If a robot's control fails, its turret overruns at full speed with an estimated 82 J. This part brings it to rest, from either side, and may be used up in doing so.

Heights are from the top face of the holder in which it stands:
- Holder: a 16 H7 bore, 24.5 mm deep.
- A cast deck lies on the holder. Its slot, 42 mm long in the direction of the blow and 13 mm wide, reaches up to 28 mm.
- The turret's dog, 8 mm across, passes from 41 to 51 mm; the turret's underside is at 51 mm.
- A polyurethane tube, 9 x 6.7 mm and 10.5 mm long, softens the contact.
- No fastener of its own. It can't rise while the holder is in place.
- After a hit it must come straight down through the slot, with the holder.

300 a year.

Taking up 82 J within a few centimetres means yielding, so this is a bend pin. It is turned from quenched and tempered 42CrMo4, left without further hardening so that it folds instead of snapping, and blackened.

The 15.98 mm shank slides into the holder. It is wider than the 13 mm slot, so the deck keeps it down.

Above it the pin tapers from 12 mm at the root to 9 mm at 37 mm height, which keeps the fold at the root. With 12³/6 = 288 mm³ and 800 to 1,000 MPa, the root folds at 230 to 288 N m. So 82 J takes 0.28 to 0.36 rad, and the tip stays within the slot's 21 mm to each side. A 1.5 mm radius eases the root.

The 7 mm tip grips the tube and ends at 48 mm, 3 mm below the turret.

CAD program (CadQuery, mm):

```python
"""J1 stop. A bend pin that stands in its holder; its shank is wider than the slot in the deck, which keeps it down.

In an overrun at full speed, load and reach (82 J) it folds at its root, at 5 to 7 kN, through 0.28 to 0.36 rad. Its tip then reaches at most 20 off the middle, within the slot,
so it comes straight down with the holder."""

import cadquery as cq

HOLDER_H = 27
LEAD_IN = 0.5
TIGHT = 0.02  # interference where a bearing or a dowel is pressed in, and play where a part slips on

STOP_SEAT_D, STOP_SEAT_DEPTH = 16, HOLDER_H - 2.5
STOP_ROOT_D, STOP_NECK_D, STOP_TIP_D, STOP_TIP_Z, STOP_TIP_L, STOP_SUNK, STOP_BLEND = 12, 9, 7, 37, 11, 0.6, 1.5
STOP_SHANK_R = (STOP_SEAT_D - TIGHT) / 2
STOP_PROFILE = [(STOP_TIP_D / 2 - LEAD_IN, STOP_TIP_Z + STOP_TIP_L), (STOP_TIP_D / 2, STOP_TIP_Z + STOP_TIP_L - LEAD_IN), (STOP_TIP_D / 2, STOP_TIP_Z), (STOP_NECK_D / 2, STOP_TIP_Z),
                (STOP_ROOT_D / 2, -STOP_SUNK), (STOP_SHANK_R, -STOP_SUNK), (STOP_SHANK_R, LEAD_IN - STOP_SEAT_DEPTH), (STOP_SHANK_R - LEAD_IN, -STOP_SEAT_DEPTH)]

result = (
    cq.Workplane("XZ")
    .polyline([(0, STOP_TIP_Z + STOP_TIP_L), *STOP_PROFILE, (0, -STOP_SEAT_DEPTH)])
    .close()
    .revolve(360, (0, 0, 0), (0, 1, 0))
    .edges("%CIRCLE")
    .filter(lambda e: abs(e.radius() - STOP_ROOT_D / 2) < 1e-3)
    .fillet(STOP_BLEND)
)
```
